- The hand lever of a toggle latch that shuts a hot basket's door. It must hold by its own geometry while the basket turns.
- Datum: foot of the pivot pin's axis on the flat end plate; X towards the door's hook, Z away from the plate.
- Pin: 2.5 in diameter at Z 7, in a bracket 13.5 wide, 8 long and 11 high. The bracket's foot, 9.5 wide and 1 thick, runs back under the lever to X -16.
- It pulls a sprung loop of 2 mm wire, whose two ends enter it from the sides. The loop's far bar sits in the hook at X 27, Z 5.
- The loop can stretch about 0.4 beyond its shut length, and pulls about 77 N when shut.
- Worked with a gloved thumb; it opens about 105°.
- Heat, fat, washing.
- Yearly need: 300.

The wire's pivot decides everything. I put it at X -9, Z 4.5, so that the shut pull passes 2.4 mm below the pin and presses the lever onto the plate. On the way there the wire stretches 0.4 mm, which is what the loop allows. Opening takes about 77 × 2.4 / 30 = 6 N at the thumb, plus friction.

The body is a channel of 1 mm stainless 304, 16 wide and 13 high, laser-cut and formed over a mandrel. Its sides rest on the plate as the stop.

Their front lower corners are cut away at a slope. A square corner would lie 8.1 mm from a pin that is only 7 above the plate, and would jam as the lever turns.

The web runs on past the sides to a thumb tab, 33 mm from the pin, with 12 mm of room beneath for a glove's fingertip. Reliefs separate the tab from the bends.

The model, in CadQuery:

```python
"""Latch lever."""

import cadquery as cq

LATCH_T = 1
PIN_HOLE = 2.7
PIN_H = 7
EYE_R = 4
LEVER_W = 16
LEVER_H = 13
LEVER_NOSE = 2
LEVER_SIDE = 25
LEVER_L = 33
BAIL_D = 2
BAIL_PIVOT = (-9, 4.5)


def channel(width, height, radius):
    """Bar along the sides of the lever, with its two top edges rounded."""
    return (
        cq.Workplane("YZ", origin=(-LEVER_SIDE, 0, 0))
        .center(0, height / 2)
        .rect(width, height)
        .extrude(LEVER_SIDE + EYE_R)
        .edges("|X and >Z")
        .fillet(radius)
    )


side_h = LEVER_H - 2 * LATCH_T
side = (
    cq.Workplane("XZ")
    .polyline([
        (-LEVER_SIDE, 0),
        (-EYE_R, 0),
        (EYE_R, PIN_H / 2),
        (EYE_R, PIN_H + 2),
        (LEVER_NOSE, side_h),
        (LEVER_NOSE, LEVER_H),
        (-LEVER_SIDE, LEVER_H),
    ])
    .close()
    .moveTo(0, PIN_H)
    .circle(PIN_HOLE / 2)
    .moveTo(*BAIL_PIVOT)
    .circle(BAIL_D / 2 + 0.1)
    .extrude(LEVER_W, both=True)
)
part = (
    channel(LEVER_W, LEVER_H, 2 * LATCH_T)
    .cut(channel(LEVER_W - 2 * LATCH_T, LEVER_H - LATCH_T, LATCH_T))
    .intersect(side)
)

# thumb tab, with a relief behind each side
top = cq.Workplane("XY", origin=(0, 0, LEVER_H))
tab_l = LEVER_L - LEVER_SIDE - LATCH_T
neck = top.center(-(LEVER_L - 3) / 2, 0).rect(LEVER_L - 3, LEVER_W - 4 * LATCH_T).extrude(-LATCH_T)
tab = (
    cq.Workplane("XY", origin=(-LEVER_L + tab_l / 2, 0, LEVER_H))
    .rect(tab_l, LEVER_W)
    .extrude(-LATCH_T)
    .edges("|Z")
    .fillet(2)
)

result = part.union(neck).union(tab)
```
